Four blade fuses of a robot's 25 V supply poke through a window in a 2 mm metal bulkhead into the cargo bay. They need a cover that keeps fingers, spills and loose coins off them.

Datum: the window's middle, on the bay's side of the bulkhead.
- Window: 48 mm wide, 54 mm high, corners 3 mm.
- The fuses stand up to 12 mm proud of the bulkhead, anywhere within the window.
- The bulkhead is free for your fixings up to 45 mm above and below the middle, and 30 mm to each side.
- A lift-out tub hangs in front, 30 mm away at the nearest.

The crew removes the tub and reaches in from above with a hand tool. The cover must not come off without one, since the fuses are live. The largest carries 30 A. Bags and the tub may knock against it. Forty a year.

Live fuses ask for an insulating cover, and at 40 a year a small box isn't worth a mould, so it is printed in PA12 powder, which also takes knocks.

The box is 54 x 60 mm outside and laps the window by 3 mm on every side. Its walls are 2 mm, so the inside is still 1 mm wider than the window all round and no fuse is fouled. It is 16 mm deep with 14 mm inside: 2 mm over the tallest fuse, and 14 mm short of the tub. The outer edges are rounded by 2 mm, so that a bag slides off.

Two ears, 3 mm thick, stand above and below with 3.4 mm holes for M3 screws, 72 mm apart. There a driver reaches them from the bay, and the screws make sure that the cover needs a tool. Ears at the sides would have gone beyond the free 30 mm.

Were the 2 mm rim to lie bare on the bulkhead, what runs down the sheet would creep under it to the fuses. So the rim is bedded all round on a 2 mm bead of butyl sealant, which the screws squeeze into the gap. Butyl stays soft, and lets go of the sheet once the screws are out; silicone would glue the cover down, and it would have to be cut loose beside live fuses. The bead is renewed whenever the cover has been off.

The model, in CadQuery:

```python
"""Fuse cover. Lies over the fuses, which reach through the bulkhead. They are changed from above, with the tub lifted out.
The rim, at z = 0, is bedded on butyl sealant all round."""

import cadquery as cq

SIDES = (1, -1)  # above and below the box
PLATE = 3  # thickness of the ears
CLEAR = {3: 3.4, 4: 4.5, 5: 5.5, 6: 6.6}  # ISO 273 medium
FUSE_WINDOW = (48, 54)
FUSE_COVER_DEEP, FUSE_COVER_WALL, FUSE_COVER_LAP = 16, 2, 3
EAR = 6  # from the box to its screws, and the ears' radius
FUSE_COVER_HOLES = [(0, s * (FUSE_WINDOW[1] / 2 + FUSE_COVER_LAP + EAR)) for s in SIDES]


wide, high = (size + 2 * FUSE_COVER_LAP for size in FUSE_WINDOW)
ears = cq.Workplane("XY").slot2D(high + 4 * EAR, 2 * EAR, 90).extrude(PLATE)
inside = (
    cq.Workplane("XY")
    .rect(wide - 2 * FUSE_COVER_WALL, high - 2 * FUSE_COVER_WALL)
    .extrude(FUSE_COVER_DEEP - FUSE_COVER_WALL)
    .edges("|Z")
    .fillet(3 + FUSE_COVER_LAP - FUSE_COVER_WALL)
)
holes = cq.Workplane("XY").pushPoints(FUSE_COVER_HOLES).circle(CLEAR[3] / 2).extrude(PLATE)
cover = (
    cq.Workplane("XY")
    .rect(wide, high)
    .extrude(FUSE_COVER_DEEP)
    .edges("|Z")
    .fillet(3 + FUSE_COVER_LAP)
    .faces(">Z")
    .edges()
    .fillet(FUSE_COVER_WALL)
    .union(ears)
    .cut(inside)
    .cut(holes)
)

result = cover
```
